This is the white control panel across the front of a cheap gas cooker, the face that the buyer sees first. No fixings may show. Datum: the line of the knobs' axes, at the centre plane.

Five tap spindles, 8 mm thick, come through at -102, -34, 34, 102 and 170 mm. In that order they work the oven and the front left, rear left, rear right and front right hob burners. Their knobs are 50 mm across, and each needs a fixed mark to be read against. A lamp switch with a 16 mm thread sits at -220 mm.

Behind is a steel tap rail, 472 mm wide. Its front is 6 mm behind the fascia's front, and its flat underside, 56.4 mm below the datum, runs back to 25 mm. It can be reached from below with the oven door open. The body's sides are 500 mm apart outside, with their front edges 9 mm back.

The hob's edge is 58 mm above the datum, and the door's top 60 mm below. Grease, steam and scouring are daily. The panel must be earthed. 40,000 a year.

Scouring and grease call for enamel, so the fascia is DC01EK steel, 0.61 mm thick, drawn, trimmed, pierced and enamelled white. Plain DC01 isn't made for enamelling, and flakes of enamel can spring off it after firing. The fascia measures 500 × 114 mm, which leaves small gaps to hob and door.

The drawn rim is 8.7 mm deep and ends 0.3 mm short of the body's sides, so it hides the rail without pressing on them. Edges of 4 mm radius and corners of 7 mm help the enamel to cover.

Along the bottom a lip 468 mm wide runs back under the rail. Two screws at ±140 mm hold it from below, out of sight, and a third hole at -180 mm takes the earth screw. Enamel insulates and the hole clears the screw's thread, so a head on enamel doesn't earth the panel. After firing, the lip's underside is therefore ground to bare steel, 10 mm across, round this hole, so that the screw's 8 mm head bears on metal. Once the screw is tight, lacquer over its head and the 1 mm of bare steel round it keeps out rust.

The spindle holes are 12 mm, which leaves 2 mm round a spindle, less the enamel, so a tap that sits 1.5 mm off centre still turns freely. A dimple 33 mm above each axis is the fixed mark. It lies 8 mm outside the knob, so it stays visible, and unlike print it can't be scrubbed off. But a dimple doesn't show which knob works which burner, so a black symbol for it, 10 mm across, is fired into the enamel 44 mm above each axis. For a hob burner it is four rings, placed as on the hob, with the knob's own one filled in; for the oven it is an oven's outline. It lies nearly 4 mm clear of the dimple below and 4 mm clear of the rounded edge above. The switch has a 16.5 mm hole.

CAD program (FreeCAD, mm):

```python
"""Fascia, of DC01EK steel, enamelled white."""

import FreeCAD as App
import Part
from FreeCAD import Vector

BOTH = (-1, 1)
THIN = 0.61
CLEAR = 4.8
WIDTH = 500
FRONT_Y = -37
SIDE_Y = -28
RETURN_X = 236
FASCIA_H, FASCIA_LIP_Y = 114, -12
KNOB_PITCH, INDEX_R, BUTTON_X = 68, 33, -220
KNOB_X = [(k - 1.5) * KNOB_PITCH for k in range(5)]
SPINDLE_D = 8

# after firing, the lip's underside is ground to bare steel round this hole, 10 mm across
BOND = (-180, FRONT_Y + 22.5)  # the fascia's own earth stud
FASCIA_SCREWS = [(s * 140, FRONT_Y + 23) for s in BOTH]


def drawn_fascia(depth):
    block = Part.makeBox(WIDTH, FASCIA_H, depth, Vector(-WIDTH / 2, -FASCIA_H / 2, -depth))
    corners = [e for e in block.Edges if abs(e.Vertexes[0].Z - e.Vertexes[-1].Z) > 1e-6]
    block = block.makeFillet(7, corners)
    rim = [e for e in block.Edges if all(abs(v.Z) < 1e-6 for v in e.Vertexes)]
    block = block.makeFillet(4, rim)
    # the marks that the knobs are read by; the burners' symbols are fired on above them
    marks = [Part.makeCone(1, 2.2, THIN, Vector(x, INDEX_R, -THIN)) for x in KNOB_X]
    block = block.cut(marks).Solids[0]
    back = min(block.Faces, key=lambda f: f.CenterOfMass.z)
    return block.makeThickness([back], -THIN, 1e-4, True, False, 0, 0)


depth = SIDE_Y - FRONT_Y - 0.3
# lip under the tap rail
lip_h = FASCIA_LIP_Y - FRONT_Y - depth
lip = Part.makeBox(
    2 * RETURN_X - 4, THIN, lip_h, Vector(2 - RETURN_X, -FASCIA_H / 2, -depth - lip_h)
)
fascia = drawn_fascia(depth).fuse(lip)

down = Vector(0, 0, -1)
holes = [Part.makeCylinder((SPINDLE_D + 4) / 2, 3.5, Vector(x, 0, 0), down) for x in KNOB_X]
holes.append(Part.makeCylinder(16.5 / 2, 3.5, Vector(BUTTON_X, 0, 0), down))
for x, z in FASCIA_SCREWS + [BOND]:
    holes.append(
        Part.makeCylinder(CLEAR / 2, 3.5, Vector(x, -FASCIA_H / 2, z), Vector(0, 1, 0))
    )
fascia = fascia.cut(holes).removeSplitter()

result = fascia
Part.show(result)
```
